- Lifts one corner of a 110 g quadcopter; turns clockwise seen from above.
- Diameter: 2 inches (50.8 mm), inside a guard whose flats are 27.2 mm from the axis.
- It sits under the motor: a 1.5 mm shaft sticks 4.6 mm out of a flat bell face, and the floor is 12 mm below that face. The plate over the motor has a 2.2 mm hole in line with the shaft.
- Hover: 0.27 N at 20,000 rpm. Full thrust: 0.9 N at 36,000 rpm, with 5.4 mN m from the motor.
- Pilots change it in the field.
- 0 to 40 °C, damp air.
- The shop can't mould polycarbonate thinner than 1 mm.
- 40,000 a year.

Thin blades rule out polycarbonate here, so I mould it in PA6. Three blades give more blade area than two within the fixed diameter.

The blades are 0.9 mm thick at 10.5 mm radius and about 0.7 mm at the tip, with a round nose and a 0.25 mm tail. They thicken to 1.6 mm near the hub. At 36,000 rpm a blade of 0.16 g, centred at 12.7 mm, pulls 0.00016 x 0.0127 x 3770² = 29 N, on about 8 mm² of root: 3.6 MPa before bending. The pitch angle falls from 33 degrees near the hub to 17.5 at the tip.

The hub is 6 mm across and 5 mm long, so it covers the whole shaft end and stays 7 mm off the floor. Its bore is 1.44 mm, a press fit that needs no screw, and thrust pushes it against the bell. Whoever presses it on must back the shaft with a pin through the plate's hole, or the motor's small bearings take the push. The fit strains the nylon by 4 %. I accept that for grip when damp and warm, but cracking has to be tested.

CAD program (build123d, mm):

```python
"""Propeller CW. z = 0 is the hub's underside; its top, at z = 5, meets the motor's bell."""

from functools import cache
from math import cos, radians, tan
from build123d import *

LEAD_IN = 0.3
SHAFT_D = 1.5
PROP_D, HUB_D, HUB_H, BLADES = 50.8, 6, 5, 3
HUB_BORE = SHAFT_D - 0.06  # tight all round, also when the nylon is damp and warm; from a ground core pin
BLADE = [(1.3, 1.7, -1.7, 30, 2.3), (4.4, 2.5, -2.5, 33, 1.6), (7.5, 3.5, -3.7, 31, 1.1), (10.5, 4.1, -4.6, 27, 0.9), (13.5, 4.3, -4.5, 24.5, 0.8),
         (16.5, 4, -4.1, 22.5, 0.75), (19.5, 3.7, -3.8, 21, 0.72), (22.5, 3.4, -3.4, 19, 0.7), (25.5, 3.1, -3.1, 17.5, 0.68)]
AEROFOIL = [(0, 0), (0.015, 0.38), (0.06, 0.7), (0.14, 0.92), (0.26, 1), (0.42, 1), (0.62, 0.97), (0.82, 0.82), (1, 0)]  # share of the chord, share of the thickness
BLADE_Z, CAMBER, TRAILING_EDGE, TIP_HALF = 2.8, 0.04, 0.25, 2.3  # CAMBER: of the chord
UP = (Align.CENTER, Align.CENTER, Align.MIN)
DOWN = (Align.CENTER, Align.CENTER, Align.MAX)


def outline(corners):
    """A flat face through corners (x, y) or (x, y, radius)."""
    anticlockwise = sum(a[0] * b[1] - a[1] * b[0] for a, b in zip(corners, [*corners[1:], corners[0]])) > 0
    with BuildSketch() as face:
        Polygon(*(p[:2] for p in corners[::1 if anticlockwise else -1]), align=None)
        for x, y, *radius in corners:
            if radius:
                fillet(face.vertices().sort_by_distance((x, y, 0))[0], radius[0])
    return face.sketch


def camber_point(row, sense, share, lift=0.0):
    """(y, z) of a blade's middle surface, at that share of the chord behind the leading edge."""
    _, lead, trail, pitch, _ = row
    y, chord = lead + share * (trail - lead), (lead - trail) / cos(radians(pitch))
    return sense * y, BLADE_Z + y * tan(radians(pitch)) + CAMBER * chord * (4 * share * (1 - share) - 2 / 3) + lift


def aerofoil(row, sense):
    """A section with a round nose and a thin tail, from the trailing edge over the back and round to it again."""
    slant = cos(radians(row[3]))
    halves = [(share, (full * (row[4] - share * TRAILING_EDGE) + share * TRAILING_EDGE) / 2 / slant) for share, full in AEROFOIL]
    return [camber_point(row, sense, share, half) for share, half in halves[:0:-1]] + [camber_point(row, sense, share, -half) for share, half in halves]


def propeller(sense):
    """sense 1 turns anticlockwise seen from above, and lifts toward +z."""
    with BuildPart() as blade:
        for row in BLADE:
            with BuildSketch(Plane.YZ.offset(row[0])):
                with BuildLine():
                    points = aerofoil(row, sense)
                    add(Edge.make_spline([Vector(p) for p in points], parameters=list(range(len(points)))))
                    Line(points[-1], points[0])
                make_face()
        loft()
        tip = PROP_D / 2 - 0.1
        with BuildSketch():
            add(outline([(0, 7), (tip - 3.5, 7), (tip, TIP_HALF, 2), (tip, -TIP_HALF, 2), (tip - 3.5, -7), (0, -7)]))
        extrude(amount=2 * HUB_H, both=True, mode=Mode.INTERSECT)
    with BuildPart() as prop:
        Cylinder(HUB_D / 2, HUB_H, align=UP, rotation=(0, 0, 60))
        with PolarLocations(0, BLADES):
            add(blade.part)
        Cylinder(HUB_BORE / 2, HUB_H, align=UP, mode=Mode.SUBTRACT)
        with Locations((0, 0, HUB_H)):
            Cone(HUB_BORE / 2, HUB_BORE / 2 + LEAD_IN, LEAD_IN, align=DOWN, mode=Mode.SUBTRACT)
    return prop.part


@cache
def make_propeller_cw():
    return propeller(-1)


result = make_propeller_cw()
```
